A servo with a 14.5 mm arm that swings 28° each way must move a drone's control surface about 24° each way through a fore-and-aft rod, and this lever on the surface takes the rod's ball, which is held by an M2 screw. The hinge line is swept 20° to the rod and lies under a 0.125 mm film that covers the surface for 10 mm behind it; the surface is 35 mm deep in the flight direction, with a through slot 1.6 mm wide from 13 to 25 mm behind the hinge, where it is 5.3 mm thick in front and 3.2 mm at the rear. A stalled servo pulls with 41 N, and 600 levers are needed each year.

The lever's height follows from the travels. The arm moves the rod 14.5 × sin 28° = 6.8 mm, which is 7.2 mm square to the swept hinge. At 17.5 mm high that gives 24.4°. The hole stands directly above the hinge line, so up and down travel stay nearly equal.

It is a flat plate, so I laser-cut it from 1.5 mm phenolic laminate, which is stiff and bonds well. The 2.2 mm hole has 2.9 mm of material round it.

A tab 12 mm long goes down through the slot to the surface's underside, so the glue holds it to both skins and the core. At stall the pull makes 41 × 17.5 = 720 N mm at the tab's neck, and over 1.5 × 12² / 6 = 36 mm³ that is 20 N/mm², well within the laminate.

The foot is longer than the tab, from 3 to 34 mm behind the hinge, and steadies the plate against tipping. Its underside has a step of 0.125 mm: the front sits on the hinge film and the rear on the skin.

CAD program (build123d, mm):

```python
"""Horn. Its tab is bonded through both skins of the elevon.

x runs aft from the hinge line, y up from the top of the hinge film."""

import math
from build123d import *

HINGE_ROOT = (205, 478, 81.8)
HINGE_TIP = (497, 583, 86.7)
HINGE_GAP = 1
TAPE_T = 0.125
ELEVON_CHORD = 33
ELEVON_T = 6.5
ELEVON_EDGE = 1.4
ELEVON_BEVEL = 5
HORN_T = 1.5
HORN_HEIGHT = 17.5
HORN_EYE = 4
HORN_FOOT = (3, 34)
HORN_TAB = (13, 25)
HINGE_SWEEP = math.degrees(math.atan2(HINGE_TIP[1] - HINGE_ROOT[1], HINGE_TIP[0] - HINGE_ROOT[0]))
AFT = Vector(math.sin(math.radians(HINGE_SWEEP)), -math.cos(math.radians(HINGE_SWEEP)), 0)  # the air's way, seen with x along the hinge and y forward, square to it
ELEVON_BELLY = -HINGE_GAP - ELEVON_BEVEL  # where it is thickest
elevon_under = lambda y: -TAPE_T - ELEVON_EDGE - (ELEVON_T - ELEVON_EDGE) * (ELEVON_CHORD + y) / (ELEVON_CHORD + ELEVON_BELLY)

(heel, tail), (front, rear) = HORN_FOOT, HORN_TAB
on_eye = lambda angle: (HORN_EYE * math.cos(math.radians(angle)), HORN_HEIGHT + HORN_EYE * math.sin(math.radians(angle)))
with BuildPart() as part:
    with BuildSketch():
        with BuildLine():
            Polyline(on_eye(200), (heel, 0), (front, 0), (front, elevon_under(front * AFT.Y)), (rear, elevon_under(rear * AFT.Y)), (rear, -TAPE_T), (tail, -TAPE_T), (tail, 0.6), on_eye(57))
            ThreePointArc(on_eye(57), on_eye(130), on_eye(200))
        make_face()
        with Locations((0, HORN_HEIGHT)):
            Circle(1.1, mode=Mode.SUBTRACT)
    extrude(amount=HORN_T / 2, both=True)

result = part.part
```
